We need a floor for the wooden case of a clockwork display chair. It carries the movement, about 0.8 kg, and both slide in together from behind.

Measure from the chair's centre, x right, y back. The four posts leave 98 mm between their inner faces. The front panel's inner face is at y = -53 and the rear panel will close the case at y = 63. Two beech battens, 8 mm high, run along the sides from x = ±42 outward, y = -49 to 49; the floor comes up against their undersides. Moving hinge lugs reach to 4.4 mm below the battens.

The movement stands on four feet with M3 holes at x = ±32, y = -36 and 43. Three 4 mm push rods pass down at y = 32, x = -3, 27 and 33, and a strap 6 × 1 mm comes up at (8, 43.5). When a visitor leans on the seat, the movement pulls upward with 280 N, mostly at the foot at (32, 43). Quantity: 40 a year.

The large load pulls the floor up against the battens, so screws only have to carry the movement's weight. Four 2 mm wood screws do that, at x = ±45.5, y = ±34. They are countersunk from below to keep their heads out of the moving parts' way.

Plywood 4 mm thick fits above the hinge lugs. If one foot takes all 280 N, 10 mm inside the batten's edge, the load could spread over 27 mm, but the batten ends 6 mm behind the foot, which leaves 19.5 mm. The stress is 280 × 10/(19.5 × 4²/6), about 54 MPa. Good birch plywood of this thickness takes about 65 MPa along its face grain, but only about 10 MPa across it, so the floor is cut with the face grain running from side to side, from batten to batten. That leaves little to spare, and it is to be tested. The solid can't show the grain, so a comment in the program gives its direction: for laser cutting, the floor's short edges lie along the sheet's face grain.

The outline is laser-cut to 97.6 × 115.6 mm, which leaves 0.2 mm at each post and panel for sliding in. The movement's feet get 3.4 mm holes. The push rods get 4.5 mm holes, so they are guided elsewhere and don't rub here; the closest two still have 1.5 mm of wood between them. A 9 × 6 mm slot gives the strap room to tilt.

The model, in FreeCAD:

```python
"""Floor."""

import FreeCAD as App
import Part
from FreeCAD import Vector

CHAIR = 126
POST = 14
SPAN = CHAIR - 2 * POST  # between the posts
RAIL_T = 6
RAIL_AT = 59
PANEL_T = 3
PANEL_AT = RAIL_AT - RAIL_T / 2  # outer face
REAR_Y = CHAIR / 2
FLOOR_T, FLOOR_W = 4, SPAN - 0.4  # birch plywood, face grain along x, from batten to batten
FLOOR_SCREW_X = 45.5
FLOOR_SCREW_Y = 34
WOOD_CLEAR_D = 2.2
M3_CLEAR = 3.4
WOOD_HEAD_D = 4
FEET_Y = (-36, 43)
FOOT_SCREW_X = 32
CAM_GAP = 4
CAM_T = 2
LEVER_PITCH = CAM_T + CAM_GAP
LEVER_X = {name: -9 + k * LEVER_PITCH for k, name in enumerate(("strum", "rock right", "turn", "nod", "eyelid", "mouth", "tip", "rock left"))}
CHAIR_MOVES = ("rock right", "tip", "rock left")
PUSH_Y = 32
PUSH_D = 4
LEAF_T = 1
LEAF_Y = (-20, 42)
KEEPER_X = 8
KEEPER_Y = LEAF_Y[1] + 1.5 * LEAF_T
KEEPER_W = 6


def hole(radius, x, y):
    return Part.makeCylinder(radius, FLOOR_T + 2, Vector(x, y, -1))


floor = Part.makeBox(FLOOR_W, REAR_Y + PANEL_AT - PANEL_T - 0.4, FLOOR_T,
                     Vector(-FLOOR_W / 2, PANEL_T - PANEL_AT + 0.2, 0))

for x in (-FLOOR_SCREW_X, FLOOR_SCREW_X):
    for y in (-FLOOR_SCREW_Y, FLOOR_SCREW_Y):
        floor = floor.cut(hole(WOOD_CLEAR_D / 2, x, y))
        # 90 degree countersink, open at the underside
        floor = floor.cut(Part.makeCone(WOOD_HEAD_D / 2, 0, WOOD_HEAD_D / 2, Vector(x, y, 0)))

for side in (-1, 1):
    for y in FEET_Y:
        floor = floor.cut(hole(M3_CLEAR / 2, side * FOOT_SCREW_X, y))

for name in CHAIR_MOVES:
    floor = floor.cut(hole(PUSH_D / 2 + 0.25, LEVER_X[name], PUSH_Y))

slot = Part.makeBox(KEEPER_W + 3, 6, FLOOR_T + 2,
                    Vector(KEEPER_X - (KEEPER_W + 3) / 2, KEEPER_Y - 0.5 - 6 / 2, -1))
slot = slot.makeFillet(1, [e for e in slot.Edges if e.BoundBox.ZLength > FLOOR_T])
floor = floor.cut(slot)

result = floor.removeSplitter()
Part.show(result)
```
